A folding solar panel hangs from two long beams; this is one of them. Measure x outward from the hinge line and z upward.

- Panel sheet: its underside lies at z = −16.5 mm, out to x = 2,168 mm, and is bonded to the beam.
- Hinge plate: M4 screws at x = 38 and 98, z = −36 and −86 mm; it ends at x = 108 mm.
- Tip bracket: M4 screws at x = 2,176, z = −36 and −64 mm.
- Cross ribs are bonded to the beam's side at x = 111 to 135 and 1,146 to 1,170 mm, z = −75 to −25 mm.
- A straight angle strip, 19 × 12.7 mm and 2,110 mm long, will be bonded along the lower edge.
- Launch: held at both ends, with 75 N m of bending at mid-length.
- As light as possible; 8 a year.

Bending is best carried by thin sheet far apart, so I fold a deep web with one flange from 0.91 mm 5052-H32; the bonded angle makes the other flange. The upper flange is 18 mm wide past its bend and gives the panel sheet its bonding face.

The beam is 105 mm deep at the hinge and 76 mm where the flange ends; the bare web beyond is 71 mm high. At mid-length it is about 90 mm deep, so 75 N m becomes 0.83 kN in the flange, or 51 MPa on 16.4 mm².

The middle of the web does little, so thirteen round holes lighten it, from 61 mm down to 46 mm, each 0.6 of the web's height. They start at x = 190 mm and follow every 150 mm, which keeps them clear of hinge plate and ribs. The flange stops at 2,168 mm with the sheet, while the web runs on to 2,215 mm for the tip bracket. Laser and brake suffice; edges are deburred by hand.

The part in FreeCAD (millimetres):

```python
"""Left spar. A web that tapers toward the tip, with a row of lightening holes; a bonded cap makes it a channel.
The brief's z is y here; the flange bends toward +z, the side on which the other beam lies."""

import math

import FreeCAD as App
import Part
from FreeCAD import Vector

LUG_SCREWS = [(x, y) for x in (38, 98) for y in (-36, -86)]
PANEL_L = 2146
PANEL_ROOT = 22
CELL_TOP = -6
CELL_T = 0.9
SKIN_T = 0.46
CORRUGATION_H = 9
FILM_T = 0.1  # the insulating film under the solar cells
SKIN_Z = CELL_TOP - CELL_T - FILM_T - SKIN_T
SPAR_TOP, SPAR_ROOT, SPAR_TIP, SPAR_ROOT_Z, SPAR_TIP_Z = SKIN_Z - CORRUGATION_H, 31, 2215, -122, -92
SPAR_T = 0.91
SPAR_FLANGE = 18
SPAR_HOLES = [190 + 150 * k for k in range(13)]
RIB_Z = -50
TIP_X = 2176
LATCH_SCREWS = [(TIP_X, RIB_Z + 14), (TIP_X, RIB_Z - 14)]
CLEARANCE = {3: 3.4, 4: 4.5, 5: 5.5, 6: 6.6}


def outline(corners):
    """A face with the given corners, at z = 0."""
    points = [Vector(x, y, 0) for x, y in corners]
    return Part.Face(Part.makePolygon(points + points[:1]))


def discs(at, d):
    return [Part.makeCylinder(d / 2, SPAR_T + 2, Vector(x, y, -1)) for x, y in at]


def flange(a, b, t, radius, length):
    """Bends a flange up from the edge a-b of a sheet that lies left of it, from z = 0 to t."""
    start = Vector(*a, 0)
    way = Vector(*b, 0) - start
    out = way.cross(Vector(0, 0, 1)).normalize()
    pivot = t + radius

    def point(y, z):
        return start + out * y + Vector(0, 0, z)

    def bend(r):
        s = r * math.sqrt(0.5)
        return Part.Arc(point(0, pivot - r), point(s, pivot - s), point(r, pivot)).toShape()

    top = pivot + length
    profile = Part.Wire([
        bend(pivot),
        Part.makeLine(point(pivot, pivot), point(pivot, top)),
        Part.makeLine(point(pivot, top), point(radius, top)),
        Part.makeLine(point(radius, top), point(radius, pivot)),
        bend(radius),
        Part.makeLine(point(0, t), point(0, 0)),
    ])
    return Part.Face(profile).extrude(way)


high, root, tip = SPAR_TOP - 1 - SPAR_T, (SPAR_ROOT, SPAR_ROOT_Z), (SPAR_TIP, SPAR_TIP_Z)
low = lambda x: root[1] + (tip[1] - root[1]) * (x - SPAR_ROOT) / (SPAR_TIP - SPAR_ROOT)
skin_end = PANEL_ROOT + PANEL_L

web = outline([root, tip, (SPAR_TIP, high - 3), (skin_end, high - 3), (skin_end, high), (SPAR_ROOT, high)])
spar = web.extrude(Vector(0, 0, SPAR_T))
holes = discs(LUG_SCREWS + LATCH_SCREWS, CLEARANCE[4])
for x in SPAR_HOLES:
    holes += discs([(x, (high + low(x)) / 2)], round(0.6 * (high - low(x))))
spar = spar.cut(holes)
spar = spar.fuse(flange((skin_end, high), (SPAR_ROOT, high), SPAR_T, 1, SPAR_FLANGE)).removeSplitter()

result = spar
Part.show(result)
```
